Each tine of a waste grab swings on one pin, 240 a year in all. The pin stands still; the tine turns on it through 68 degrees, thousands of times a week.

Along the pin, from the tine's middle: two hardened bushes, bore 80 mm, reach from 23 to 93 mm on each side. Two lugs, bored 80 mm, reach from 94.5 to 134.5 mm. The lugs are in line within 0.2 mm. Grease comes through the tine's hub, between the bushes.

A keeper plate, 8 mm thick, lies on the outer face of one lug and must stop the pin from turning and from sliding out. Its straight edge lies 28.3 mm from the pin's axis. The pin goes in from the keeper's side and must come out again after years in wet dirt.

A struck tine puts 190 kN on the hinge, shared equally by both lugs.

Bending, wear and easy removal shape this pin. I turn it from 42CrMo4, induction harden it and grind it to 79.7 mm. The 0.3 mm of play covers lugs that are 0.2 mm out of line.

Half the load acts between the middles of bush and lug, 56.5 mm apart: 95,000 × 56.5 / 49,700 = 108 MPa, modest for this steel. The hard skin is there for the bushes that rub on it.

The pin is 291 mm long: 269 over the lugs, 2 beyond the plain end and 20 at the keeper's end. A slot 8.5 mm wide, with its flat 28 mm from the axis, takes the 8 mm keeper. It lies outside the lug, where the pin hardly bends. The plain end has a slim lead-in, 2 mm over 4 mm, to find the second lug. There is no grease drilling, since the hub brings the grease.

The model, in CadQuery:

```python
"""Hinge pin: z runs from its plain end to the keeper's end; the tine's middle is at z = 136.5."""

import cadquery as cq

HINGE_PIN_D, PIN_PLAY = 80, 0.3  # the lugs are bored first and welded on a mandrel, in line to 0.2
HUB_L = 180
WASHER_T = 4
END_PLAY = 0.5
KEEPER_T = 8
KEEPER_BITE = 12
HINGE_LUG_T = 40
HINGE_LUG_Y = HUB_L / 2 + WASHER_T + END_PLAY
PIN_PROUD, PIN_TAIL, PIN_CHAMFER, KEEPER_SLOT = 2, 20, 2, 8.5
HINGE_SPAN = 2 * (HINGE_LUG_Y + HINGE_LUG_T)

d = HINGE_PIN_D
span = HINGE_SPAN
r, length = (d - PIN_PLAY) / 2, PIN_PROUD + span + PIN_TAIL

pin = (
    cq.Workplane("XZ")
    .polyline([
        (0, 0),
        (r - PIN_CHAMFER, 0),
        (r, 2 * PIN_CHAMFER),
        (r, length - PIN_CHAMFER),
        (r - PIN_CHAMFER, length),
        (0, length),
    ])
    .close()
    .revolve(360, (0, 0, 0), (0, 1, 0))
)

keeper_slot = (
    cq.Workplane("XY")
    .box(d, 2 * d, KEEPER_SLOT, centered=(False, True, True))
    .edges("|Y")
    .fillet(0.5)
    .translate((d / 2 - KEEPER_BITE, 0, PIN_PROUD + span + KEEPER_T / 2))
)

result = pin.cut(keeper_slot)
```
